Under a 10 mm aluminium table, a carriage slides 100 mm and must be stopped at both ends of its travel by a bought buffer bolt, M8 with 20 mm of thread, which is set at assembly. Design the holder for that bolt, one for each end and 200 a year: the bolt lies along the travel on the table's centre line, 17 mm below the underside, where it meets the middle of the carriage's edge, and an air cylinder then leans on it with 80 N. At one end a sensor mount covers the table's top for 20 mm either side of the centre line, and a cable comes down through the table from 34 mm out; at the other end the stage that the carriage carries passes over the holder, 4 mm above the table's top. The port works in a cleanroom.

The bolt pushes 17 mm below the table, so the holder is mainly a small cantilever: 80 N × 17 mm = 1.36 N·m.

I mill it as a flat aluminium plate, 66 mm wide, 28 mm deep and 12 mm thick, that hangs on edge. Two M4 screws come down through the table into its top edge, so it needs no feet. They sit mid-thickness, 6 mm from the edge it would tip over, and share 1.36 N·m / 6 mm = 227 N, or about 113 N each.

The screws are 56 mm apart, which puts their heads outside the sensor mount. They need button heads: these are 2.2 mm high and pass under the stage with 1.8 mm to spare, where a cap screw's 4 mm head would rub. The plate ends 33 mm from the centre line, short of the cable.

The M8 thread runs through all 12 mm, one and a half diameters, and 7 mm of metal remains under it. The flat face seats a lock nut. Below the screws the flanks slope in to a 24 mm wide chin.

The model, in build123d:

```python
"""Stop bracket. Hangs from the table's underside, z = 0."""

import math
from build123d import *

DOWN = (0, 0, -1)
LEFT = (0, 1, 0)
BACK = (1, 0, 0)
PITCH = {3: 0.5, 4: 0.7, 5: 0.8, 6: 1, 8: 1.25, 10: 1.5}  # metric coarse threads
TABLE_T = 10
STOP_Z = -27
STOP_T = 12
STOP_HALF = 33
STOP_Y = 28
STOP_FLANK = 14
STOP_CHIN = (12, -28)


def both(pairs, k=1):
    """The pairs, and their mirror images in coordinate k."""
    return [(u * s, v) if k == 0 else (u, v * s) for s in (1, -1) for u, v in pairs]


def on_z(z, pairs):
    return [(x, y, z) for x, y in pairs]


def facing(point, way, x_dir=None):
    """A place at the point with its z along the way."""
    return Location(Plane(point, x_dir or (LEFT if abs(Vector(way).X) == 1 else BACK), way))


def across(x):
    """Sketches in (y, z); extrudes toward +x."""
    return Plane.YZ.offset(x)


def outline(corners):
    """A sketch of lines through corners (u, v); a corner (u, v, radius) is rounded."""
    points, runs = [Vector(c[:2]) for c in corners], []
    for k, (corner, p) in enumerate(zip(corners, points)):
        if len(corner) == 2:
            runs.append([p])
            continue
        a, b = (points[k - 1] - p).normalized(), (points[(k + 1) % len(points)] - p).normalized()
        half, r = math.radians(a.get_angle(b)) / 2, corner[2]
        runs.append([p + a * (r / math.tan(half)), p + (a + b).normalized() * (r / math.sin(half) - r), p + b * (r / math.tan(half))])
    with BuildSketch() as sketch:
        with BuildLine():
            for run, following in zip(runs, runs[1:] + runs[:1]):
                if len(run) == 3:
                    ThreePointArc(*run)
                if (following[0] - run[-1]).length > 1e-6:
                    Line(run[-1], following[0])
        make_face()
    return sketch.face()


def symmetric(half, k=1):
    """Corners of an outline from one half, which is mirrored in coordinate k."""
    return [*half, *[(-u, v, *r) if k == 0 else (u, -v, *r) for u, v, *r in reversed(half)]]


def rounds(points, way, d, length, mode=Mode.ADD):
    with Locations(*[facing(p, way) for p in points]):
        Cylinder(d / 2, length, align=(Align.CENTER, Align.CENTER, Align.MIN), mode=mode)


def holes(points, way, d, depth):
    rounds(points, way, d, depth, Mode.SUBTRACT)


def blind_threads(points, way, m, engaged):
    """Tapped 1.5 pitches past the screw's tip, and drilled 1.5 further."""
    holes(points, way, m, engaged + 1.5 * PITCH[m])
    holes(points, way, m - PITCH[m], engaged + 3 * PITCH[m])


z = STOP_Z + TABLE_T
with BuildPart() as bracket:
    extrude(across(-STOP_T / 2) * outline(symmetric([(STOP_HALF, 0), (STOP_HALF, -STOP_FLANK), STOP_CHIN], 0)), STOP_T)
    holes([(-STOP_T / 2, 0, z)], BACK, 8, STOP_T)
    blind_threads(on_z(0, both([(0, STOP_Y)])), DOWN, 4, 6)

result = bracket.part
```
